- Spaces seven 3 mm balls in one row of a linear guide and holds them during assembly.
- Datum: the row's middle, at the balls' centres; X along the row.
- The balls run between two hardened flanks 1 mm apart, each with a raceway about 2.8 mm high and 1 mm deep.
- Free height between the flanks: about 3 mm above the centres and 2.7 mm below.
- The row sits in a jaw 36 mm long and must be free to roll 10 mm in all.
- Fixed nibs, 2.2 mm high, close the raceway's ends and may push a crept row back with up to 11 N.
- The balls should spread as widely as the length allows, to resist tipping.
- Greased, clean, 5 to 50 °C.
- 6,000 a year.

With 10 mm of rolling in a 36 mm jaw, the holder can be 26 mm long at most; 25 mm leaves 1 mm to spare. Seven pockets at 3.5 mm pitch fill it.

PA6 is moulded, because the balls must snap in and the lips must yield. The strip is 0.6 mm thick, 0.2 mm clear of each flank. A rib 2 mm high and 1.5 mm thick lies in the raceways. It puts the material between the balls in line with the end nibs, so a push of 11 N goes straight along the row and does not bend the strip.

Each 3.1 mm pocket has one lip on either face, on opposite sides. Two half pins, one from each half of the mould, form it without stripping a lip. Lip and opposite wall stand 2.9 mm apart, so a ball snaps past about 0.1 mm.

The part in FreeCAD (millimetres):

```python
"""Ball holder. The balls snap into its pockets, each of which has one lip on either face.

Drawn lying flat: in the guide Y points up, and Z across the gap between the flanks.

A stopper's nib pushes a row that has crept back into step through spacers and balls, in line."""

import math
import FreeCAD as App
import Part
from FreeCAD import Vector

BALLS = 7
BALL_PITCH = 3.5
HOLDER_L, HOLDER_H, HOLDER_T, HOLDER_POCKET = 25, 5, 0.6, 3.1  # rolls 10 in all between the end nibs
SPACER_H, SPACER_T, SPACER_R = 2, 1.5, 0.3  # cups between the balls; a lip and the wall across from it stand 2.9 apart
CUP_DRAFT, SHUT_OFF = 1, 5  # of a cup's open side, and of the plane where a pocket's two cups meet
PLATE_R = 0.6


def holder_blank():
    """A strip for the gap between rail and jaw, with a rib that lies in the raceways."""
    plate = Part.makeBox(HOLDER_L, HOLDER_H, HOLDER_T, Vector(-HOLDER_L / 2, -HOLDER_H / 2, -HOLDER_T / 2))
    corners = [e for e in plate.Edges if e.BoundBox.ZLength > HOLDER_T / 2]
    plate = plate.makeFillet(PLATE_R, corners)
    rib = Part.makeBox(HOLDER_L, SPACER_H, SPACER_T, Vector(-HOLDER_L / 2, -SPACER_H / 2, -SPACER_T / 2))
    blank = plate.fuse(rib).removeSplitter()
    roots = [
        e for e in blank.Edges
        if e.BoundBox.XLength > HOLDER_L / 2
        and abs(abs(e.CenterOfMass.y) - SPACER_H / 2) < 1e-4
        and abs(abs(e.CenterOfMass.z) - HOLDER_T / 2) < 1e-4
    ]
    return blank.makeFillet(SPACER_R, roots)


def half_pocket():
    """A cup with its lip above the ball's centre, and open below, so that it draws straight off the mould."""
    r = HOLDER_POCKET / 2
    dome = Part.makeSphere(r, Vector(0, 0, 0), Vector(0, 0, 1), 0, 90, 360)
    skirt = Part.makeCone(r + r * math.tan(math.radians(CUP_DRAFT)), r, r, Vector(0, 0, -r))
    size = 4 * r
    half = Part.makeBox(size, size, size, Vector(-size, -size / 2, -size / 2))
    half.rotate(Vector(0, 0, 0), Vector(0, 1, 0), -SHUT_OFF)
    return dome.fuse(skirt).common(half)


cup = half_pocket()
holder = holder_blank()
for turn in (0, 180):
    turned = cup.rotated(Vector(0, 0, 0), Vector(0, 1, 0), turn)
    for i in range(BALLS):
        holder = holder.cut(turned.translated(Vector((i - (BALLS - 1) / 2) * BALL_PITCH, 0, 0)))

result = holder
Part.show(result)
```
